- Carries the magnet of an angle sensor on the rear end of a motor shaft.
- Datum: the shaft's end face, on the axis.
- Shaft: steel, 12 mm diameter, with a central 5 mm hole, reamed 7 mm deep.
- Magnet: disc 8 × 2.5 mm, magnetised across its diameter.
- Sensor chip: its face lies 4.8 mm behind the shaft's end, and should see the magnet from about 1 mm.
- The holder passes through a 13 mm hole in a fixed wall.
- Turns at up to 5,000 rpm, at about 100 °C; no other load.
- The shaft's steel must not short the magnet's field.
- Quantity: 50,000 a year.

Brass is non-magnetic and turns quickly from bar, which suits a small round part that must run true. A moulded holder would creep more at 100 °C.

The head stands 3.8 mm out of the shaft, which leaves 1 mm to the chip. Its pocket is 2.5 mm deep, so the magnet sits flush, and 1.3 mm of brass remains between magnet and steel. The head is 10 mm across: about 1 mm of wall round the magnet, and 1.5 mm of air in the fixed hole.

A pin 6 mm long and 4.95 mm thick goes into the shaft, and the pocket is 8.05 mm wide. Both leave 0.05 mm for glue, so neither brittle magnet nor shaft sees a press. The pin's tip is tapered to lead it in. The pocket is bored while the part is held by its pin, which keeps the two in line.

The part in CadQuery (millimetres):

```python
"""Magnet holder."""

import cadquery as cq

HOLDER_D = 10
HOLDER_L = 3.8
HOLDER_PIN = 5
HOLDER_PIN_L = 6
SENSOR_MAGNET_D, SENSOR_MAGNET_T, GLUE_GAP = 8, 2.5, 0.05  # the magnet is glued into its holder, and the holder into the shaft

pin, head, pocket = (HOLDER_PIN - GLUE_GAP) / 2, HOLDER_D / 2, (SENSOR_MAGNET_D + GLUE_GAP) / 2
holder = (
    cq.Workplane("XZ")
    .polyline([
        (0, HOLDER_PIN_L), (pin - 0.3, HOLDER_PIN_L), (pin, HOLDER_PIN_L - 0.8), (pin, 0), (head, 0), (head, -HOLDER_L + 0.2), (head - 0.2, -HOLDER_L),
        (pocket + 0.3, -HOLDER_L), (pocket, -HOLDER_L + 0.3), (pocket, SENSOR_MAGNET_T - HOLDER_L), (0, SENSOR_MAGNET_T - HOLDER_L),
    ])
    .close()
    .revolve(360, (0, 0, 0), (0, 1, 0))
)

result = holder
```
